- Job: hold six motor controllers down on a heat-conducting pad, on the tray of a small underwater vehicle.
- Datum: the tray's top is z = 0; y = 0 is its middle.
- Controllers: 13 mm wide, side by side from y = -41.5 to 41.5. Their tops lie at z = 6 once the pad is squeezed from 1.2 to 1.0 mm. The pad measures 30 mm along the controllers and 82.5 mm across them.
- Supports: two posts, 6 mm high with M3 threads, at y = -45.5 and 45.5, in line across the tray.
- Room along the controllers: from 7 mm ahead of the posts' line, where wires rise, to 7 mm behind it, where terminals begin.
- The tray slides into a 104 mm bore whose axis lies at z = 8.
- Load: each controller weighs 11 g; allow a knock of ten times gravity. The pad's push comes on top.
- Dry air, warm. 200 a year.

Posts and squeezed controllers have the same height, so a flat bar across both sets the pad's thickness. Nothing needs a bend.

It is laser cut from 6 mm 5052 sheet and tumbled, which takes the sharp edges off near the wires. The width of 12 mm leaves 1 mm to the wires and to the terminals. The length of 99 mm puts 4 mm beyond each hole's centre and still passes the bore. The two holes are 3.4 mm, for M3.

The knock is 6 x 0.011 x 98 = 6.5 N. Spread over the 91 mm span, it would bow the middle of a 3 mm bar by 0.03 mm at most, taking the ends as free to tilt. The pad's own push is not known exactly, but it is larger. Even a soft grade gives some 0.02 MPa at this squeeze, or 50 N over 30 x 82.5 mm. If it did not ease, that would bow a 3 mm bar by 0.26 mm, more than the whole squeeze of 0.2 mm: its middle would lift and leave the inner controllers with poorer contact. So the bar is 6 mm thick, and the same 50 N bows it by 0.03 mm. It takes M3 x 10 screws, which reach 4 mm into the posts. A soft grade is still needed, as a stiff one would lift this bar too.

CAD program (OpenSCAD, mm):

```openscad
// Clamp bar. Here z = 0 is its underside, 6 mm above the tray's top, and x = 0 is the posts' line.

$fn = 96;

CLAMP_Y = 45.5;
CLAMP_W = 12;
CLAMP_T = 6;  // thick enough that the pad's push hardly bows it
CLEARANCE_M3 = 3.4;  // clearance hole
SIDES = [-1, 1];  // port, starboard

size = [CLAMP_W, 2 * CLAMP_Y + 8];
corner = 3;
thick = CLAMP_T;

module rounded_rectangle(size, r) {
    offset(r = r)
        square([size[0] - 2 * r, size[1] - 2 * r], center = true);
}

linear_extrude(height = thick)
    difference() {
        rounded_rectangle(size, corner);
        for (s = SIDES)
            translate([0, s * CLAMP_Y])
                circle(d = CLEARANCE_M3);
    }
```
